Lower side cover of a punch press, one on each side of the machine. y runs back from the frame's near end, x out from its middle, z up from the floor.
- Outer face at x 665, in line with the panels before and behind, which end at y 1,158.5 and begin at y 2,218.5.
- Brackets: flat seats at x 663, 30 mm wide, tapped M8 at y 1,190 and 2,187, each at z 178 and 675.
- A table arm crosses above at y 1,400. Its underside is at z 755, and the gusset below it reaches out to x 640.
- The frame's lower edge, at z 110, should be hidden.
- The same panel should fit left and right.
- It must come off for service with hand tools.
- 120 a year; workshop air, occasional knocks from trolleys.

This is a shallow tray of 2 mm DC01, laser-cut, bent and powder-coated. It measures 1,054 x 652 mm.

A flat sheet of that size, held only near its corners, would drum and dent. A 20 mm flange on all four sides stiffens the edges, which run 997 mm between the screws. The flange can't be much deeper, because it ends at x 645 and the table's gusset reaches x 640.

The top is at z 740, 15 mm under the table arm, so the panel comes straight off without touching the table. The bottom is at z 88 and covers the frame's edge by 22 mm. Each end stops 3 mm short of the next panel.

Four 9 mm holes take the M8 screws. They lie symmetrically about the panel's middle, so turning the panel round makes it the left one. One drawing then serves both sides.

CAD program (FreeCAD, mm):

```python
"""Middle panel."""

import FreeCAD as App
import Part
from FreeCAD import Vector


def grown(ends, by):
    return (ends[0] - by, ends[1] + by)


CLEARANCE = {4: 4.5, 5: 5.5, 6: 6.6, 8: 9, 10: 11, 12: 13.5, 16: 17.5, 24: 26}
SKIN, SKIN_R = 2, 4  # covers and panels, and the inner radius of their bends
BASE_X = 665
BASE_BOTTOM = 88
PANEL_SEAM_Y, PANEL_LIP = (-1, 1160, 2217, 2751), 20
LOW_PANEL_TOP = 740
PANEL_SCREW_Z, PANEL_SCREW_INSET = (178, 675), 30
SEAM = 0.2
RIM_X = BASE_X - PANEL_LIP
BEND = SKIN_R + SKIN  # outer radius of the bends


def block(x, y, z):
    """A box between two values on each axis."""
    return Part.makeBox(x[1] - x[0], y[1] - y[0], z[1] - z[0], Vector(x[0], y[0], z[0]))


def rounded(face, y, z, along, radius):
    """A block from the rim to face, with the two edges of face that run along a direction rounded."""
    solid = block((RIM_X, face), y, z)
    edges = [
        e for e in solid.Edges
        if abs(e.CenterOfMass.x - face) < 1e-6
        and (e.Vertexes[1].Point - e.Vertexes[0].Point).cross(along).Length < 1e-6
    ]
    return solid.makeFillet(radius, edges)


k = 1
y = grown(PANEL_SEAM_Y[k:k + 2], -1.5)
z = (BASE_BOTTOM, LOW_PANEL_TOP)

# The panel with its bends, which stop short of the corners
flat_y, flat_z = grown(y, -BEND), grown(z, -BEND)
along_y, along_z = Vector(0, 1, 0), Vector(0, 0, 1)
level = rounded(BASE_X, flat_y, z, along_y, BEND).cut(
    rounded(BASE_X - SKIN, flat_y, grown(z, -SKIN), along_y, SKIN_R))
upright = rounded(BASE_X, y, flat_z, along_z, BEND).cut(
    rounded(BASE_X - SKIN, grown(y, -SKIN), flat_z, along_z, SKIN_R))

# The flanges, which reach the open seams at the corners
flange_x = (RIM_X, BASE_X - BEND)
flange_y, flange_z = grown(y, -SKIN - SEAM), grown(z, -SKIN - SEAM)
flanges = [
    block(flange_x, flange_y, (z[0], z[0] + SKIN)),
    block(flange_x, flange_y, (z[1] - SKIN, z[1])),
    block(flange_x, (y[0], y[0] + SKIN), flange_z),
    block(flange_x, (y[1] - SKIN, y[1]), flange_z),
]
part = level.multiFuse([upright] + flanges).removeSplitter()

# Clearance holes
for screw_y in grown(PANEL_SEAM_Y[k:k + 2], -PANEL_SCREW_INSET):
    for screw_z in PANEL_SCREW_Z:
        part = part.cut(Part.makeCylinder(
            CLEARANCE[8] / 2, PANEL_LIP, Vector(RIM_X, screw_y, screw_z), Vector(1, 0, 0)))

result = part
Part.show(result)
```
